An insulating shutter drops 30 mm to cover live contacts when a breaker is racked out. Four of these studs guide it, and also hold the fixed shutter behind it.

Measure from the fixed shutter's front face. That shutter is 2 mm thick with 4.2 mm holes, and lies on a moulded wall with M4 brass inserts, 8 mm deep. The moving shutter is 3 mm thick; its rear face runs 0.3 mm in front of the fixed one, and its upright slots are 6.3 mm wide. It must slide freely but not come off.

With the breaker connected, the ends of its tie rods come to 8.5 mm from the fixed shutter, right in front of the lower studs. Springs pull the shutter with about 15 N; nothing else loads the studs. Dry, indoors, fitted from the front with a screwdriver. We need 80,000 a year.

One stud has to clamp one sheet and leave the next one free, so it is a shoulder screw. The 6 mm shoulder seats on the fixed shutter and is 3.6 long, which gives the 3 mm moving shutter 0.3 mm in front and behind. In the 6.3 slot it has 0.15 mm on each side.

The head is 10 mm across and overlaps the slot's edges by (10 − 6.3)/2 = 1.85 mm. It is only 2 mm high, so the whole stud stands 5.6 mm out and clears the tie rods by 2.9. A screwdriver slot, 1 × 1 mm, fits in that height.

Below the shoulder a 3.55 mm neck, 1 mm long, lies inside the fixed shutter. The thread ends there, so the shoulder can seat flat. Of the M4 thread, 7 mm reach into the 8 mm insert.

With a load of 15 N, soft C10C is enough. At 80,000 a year it is cold headed, its thread rolled, and zinc plated.

The model, in build123d:

```python
"""Shutter stud."""

from math import dist
from build123d import *

ADD, CUT = Mode.ADD, Mode.SUBTRACT
RIGHT = (1, 0, 0)
REAR = (0, 1, 0)
UP = (0, 0, 1)
O = (0, 0)
SHUTTER_STUD = [(3.55, 1), (6, 3.6), (10, 2)]


def outline(*corners):
    """A polygon; a corner's third number is its radius."""
    with BuildSketch() as sketch:
        Polygon(*[c[:2] for c in corners], align=None)
        for radius in sorted({c[2] for c in corners if len(c) > 2}):
            fillet([v for v in sketch.vertices() if any(c[2:] == (radius,) and dist(c[:2], (v.X, v.Y)) < 1e-6 for c in corners)], radius)
    return sketch.sketch


def pad(centre, width, height, radius=0, lean=0):
    with BuildSketch() as sketch:
        with Locations(centre):
            RectangleRounded(width, height, radius, lean) if radius else Rectangle(width, height, lean)
    return sketch.sketch


def prism(sketches, axis, start, end, mode=ADD, draft=0, blend=0):
    """Extrudes a sketch, or a list of them, along an axis; with draft it narrows toward the end, and blend rounds that end's edges.
    Across X a sketch is (y, z), across Y (x, z), across Z (x, y)."""
    plane = {"X": Plane.YZ, "Y": Plane.XZ, "Z": Plane.XY}[axis].offset(-start if axis == "Y" else start)
    way = Vector({"X": RIGHT, "Y": REAR, "Z": UP}[axis]) * (end - start)
    solids = [Solid.extrude(plane * sketch.face(), way) for sketch in (sketches if isinstance(sketches, list) else [sketches])]
    if draft:
        neutral = Plane(plane.origin, z_dir=way)
        solids = [s.draft([f for f in s.faces() if abs(f.normal_at().dot(neutral.z_dir)) < 0.5], neutral, draft) for s in solids]
    if blend:
        solids = [s.fillet(blend, s.faces().sort_by(Axis(plane.origin, way))[-1].edges()) for s in solids]
    add(solids, mode=mode)


def spin(*profile, mode=ADD):
    """Revolves (radius, z) corners about Z."""
    revolve(Plane.XZ * outline(*profile), Axis.Z, mode=mode)


def stepped(*steps, start=0, edge=0.3):
    """A turned piece along Z: (diameter, length) for each step, with both ends chamfered."""
    profile, z = [], start
    for diameter, length in steps:
        profile += [(diameter / 2, z), (diameter / 2, z + length)]
        z += length
    first, last = profile[0][0], profile[-1][0]
    spin((0, start), (first - edge, start), (first, start + edge), *profile[1:-1], (last, z - edge), (last - edge, z), (0, z))


with BuildPart() as part:
    stepped((4, 8), *SHUTTER_STUD, start=-9)
    prism(pad(O, 12, 1), "Z", 4.6, 6, CUT)

result = part.part
```
